We need the foot of a 166 kg floor-standing transformer. Two carry each unit, one part for both sides: 6,000 a year.

For the right-hand foot, x runs right and y to the rear from the unit's middle, z up from the floor:
- **Floor:** 3/8 in anchors at x 262, y ±212.
- **Floor pan:** its flat underside rests on the foot at z 72.
- **Core mounts:** rubber pads 36 square stand on the foot's top at x 270, y ±78, each with an M10 bolt through it. Each presses with up to 166 × 9.81/4 = 407 N.
- **Earth:** M6 bolts pass through foot and pan at x 268, y ±140 and ±166. Not every place is used on each side.
- **Fork truck:** forks 50 thick, 450 over their outer edges, pass between the feet.
- **Room:** x 236, where the pan's air slots end, to 297; y ±226.

Indoors, occasional drips from above.

Each foot must put the core's weight on the floor and leave the middle free for forks. It is a channel punched and bent from 3 mm S235 sheet, spot welded under the pan and powder coated with it.

- **Shape:** 72 high and 450 long, open toward the middle, so anchors and bolt heads are reached from between the feet.
- **Flanges:** 42 wide. The pads reach 40 in from the outer face, so they are carried right across. The inner edges lie at x 250, which leaves 25 beside each fork.
- **Thickness:** a pad's 407 N acts 20.5 from the web's middle. Counting only the 36 under the pad, that is 407 × 20.5/(36 × 3²/6) = 155 MPa, against a yield of 235.
- **Holes:** 11 square for the anchors, 11 round for the M10 bolts. The 8 mm earth holes give an M6 bolt slack between two welded sheets. All are symmetrical about the middle of the length, so one part serves both sides.

The part in CadQuery (millimetres):

```python
"""Right-hand foot, its outer face on x = 0, which lies 292 to the right of the unit's middle; y and z as in the unit."""

import cadquery as cq

both = (-1, 1)
screw_hole = 8
foot_t, foot_w, foot_l, foot_h, foot_x = 3, 42, 450, 72, 292
anchor_hole, anchor_r, anchor_x, anchor_y = 11, 1, 262, 212  # square, for 3/8 in bolts
base_earth_x, base_earth_y, base_earth_pitch = 268, -140, 26  # the earth bolts' heads lie inside the feet, clear of a truck's forks
earth_bar_spots = [(-base_earth_x, base_earth_y - k * base_earth_pitch) for k in range(2)]
mount_x = 270
flange_y = 78
m10_hole = 11

inside = (
    cq.Workplane("XY", origin=(-foot_w, 0, foot_t))
    .box(foot_w - foot_t, foot_l, foot_h - 2 * foot_t, centered=(False, True, False))
    .edges("|Y and >X")
    .fillet(foot_t)
)
anchor_holes = (
    cq.Workplane("XY")
    .pushPoints([(anchor_x - foot_x, s * anchor_y) for s in both])
    .rect(anchor_hole, anchor_hole)
    .extrude(foot_t)
    .edges("|Z")
    .fillet(anchor_r)
)

foot = (
    cq.Workplane("XY", origin=(-foot_w, 0, 0))
    .box(foot_w, foot_l, foot_h, centered=(False, True, False))
    .edges("|Y and >X")
    .fillet(2 * foot_t)
    .cut(inside)
    .cut(anchor_holes)
)
foot = (
    foot.faces(">Z")
    .workplane(origin=(0, 0, foot_h))
    .pushPoints([(mount_x - foot_x, s * flange_y) for s in both])
    .hole(m10_hole, foot_t)
)
foot = (
    foot.faces(">Z")
    .workplane(origin=(0, 0, foot_h))
    .pushPoints([(base_earth_x - foot_x, s * y) for _, y in earth_bar_spots for s in both])
    .hole(screw_hole, foot_t)
)

result = foot
```
